We need the upper centre plate of a six-rotor camera drone, 500 a year. It ties six arm roots together from above and carries a round deck of radio equipment.

Datum: the craft's centre. The arms point to 30°, 90° and so on, every 60°. Each is 35 mm wide, starts 63 mm out, and has four M2.5 threads in its flat top: 68 mm out and 8.5 mm to each side, and 88 mm out and 11 mm to each side. The deck lies on the plate and is held at six M2.5 points on a 58 mm radius, at 0°, 60° and so on. Equipment hangs below the deck within 52 mm of the centre and must pass through. So must two 5 mm nuts, centred 54.3 mm out and 8.2° to each side of 180°.

A second plate 43 mm lower shares the load. A rotor lifts 12 N at 275 mm. Four of the arms have a leg below, and in a 5 g landing its wheel pushes up with 30 N, 200 mm out along the arm. Leads run close by, so the plate must not conduct.

The lift acts 187 mm beyond the outer screws, so the two plates take a couple of about 12 x 187 / 43 = 52 N. A landing gives more: the wheel pushes 112 mm beyond these screws, which makes 30 x 112 / 43 = 78 N. Even that is little for a flat sheet, and the plate must insulate, so I use 1.6 mm FR4, drilled and routed.

The middle is open to a 61 mm radius. Six lugs, 8 mm wide, reach in to 54 mm to carry the deck's screws, and still clear the equipment at 52 mm and the two nuts. Between the arms the plate ends at 79 mm, which leaves a ring 18 mm wide to carry the 78 N. Only at the arms does it reach out, in tabs to 96 mm, to cover the screws at 88 mm.

All 30 screw holes are 2.9 mm, which gives M2.5 screws play enough for six separate arms. Each tab also has an 18 x 8 mm slot between its screws. Corners are rounded for the router.

CAD program (build123d, mm):

```python
"""Top plate."""

import math
from build123d import *

FREE = {2: 2.4, 2.2: 2.6, 2.5: 2.9, 3: 3.4, 4: 4.5}  # ISO 273 medium, in moulded, routed and laser-cut pieces
SHEET = 1.6
PLATE_R, TAB_R, TAB_END, TAB_ROOT = 79, 96, 19.5, (70, 28.5)
TAB_SLOT = (79, 18, 8)
OPENING_R, LUG_W, DECK_SCREW_R = 61, 8, 58
ARM_ANGLES = (330, 30, 90, 150, 210, 270)
TOP_SCREWS = [(68, 8.5), (68, -8.5), (88, 11), (88, -11)]


def polar(radius, angle):
    return radius * math.cos(math.radians(angle)), radius * math.sin(math.radians(angle))


def turn(point, angle):
    c, s = polar(1, angle)
    return point[0] * c - point[1] * s, point[0] * s + point[1] * c


UPPER_SCREWS = [turn(p, a) for a in ARM_ANGLES for p in TOP_SCREWS]
DECK_SCREWS = [polar(DECK_SCREW_R, 60 * k) for k in range(6)]


def plate_outline():
    with BuildSketch() as outline:
        Circle(PLATE_R)
        with Locations(*[Rot(0, 0, a) for a in ARM_ANGLES]):
            Polygon((TAB_ROOT[0], -TAB_ROOT[1]), (TAB_R, -TAB_END), (TAB_R, TAB_END), TAB_ROOT, align=None)
        fillet([v for v in outline.vertices() if math.hypot(v.X, v.Y) > TAB_R], 2)
        fillet([v for v in outline.vertices() if abs(math.hypot(v.X, v.Y) - PLATE_R) < 0.01], 4)
    return outline.sketch


with BuildPart() as plate:
    extrude(plate_outline(), amount=SHEET)
    with BuildSketch() as opening:
        Circle(OPENING_R)
        with PolarLocations(DECK_SCREW_R + LUG_W / 2, 6):
            SlotCenterToCenter(LUG_W, LUG_W, mode=Mode.SUBTRACT)
        fillet([v for v in opening.vertices() if abs(math.hypot(v.X, v.Y) - OPENING_R) < 0.01], 2)
        with PolarLocations(TAB_SLOT[0], 6, ARM_ANGLES[0]):
            SlotOverall(*TAB_SLOT[1:])
        with Locations(*UPPER_SCREWS, *DECK_SCREWS):
            Circle(FREE[2.5] / 2)
    extrude(amount=SHEET, mode=Mode.SUBTRACT)

result = plate.part
```
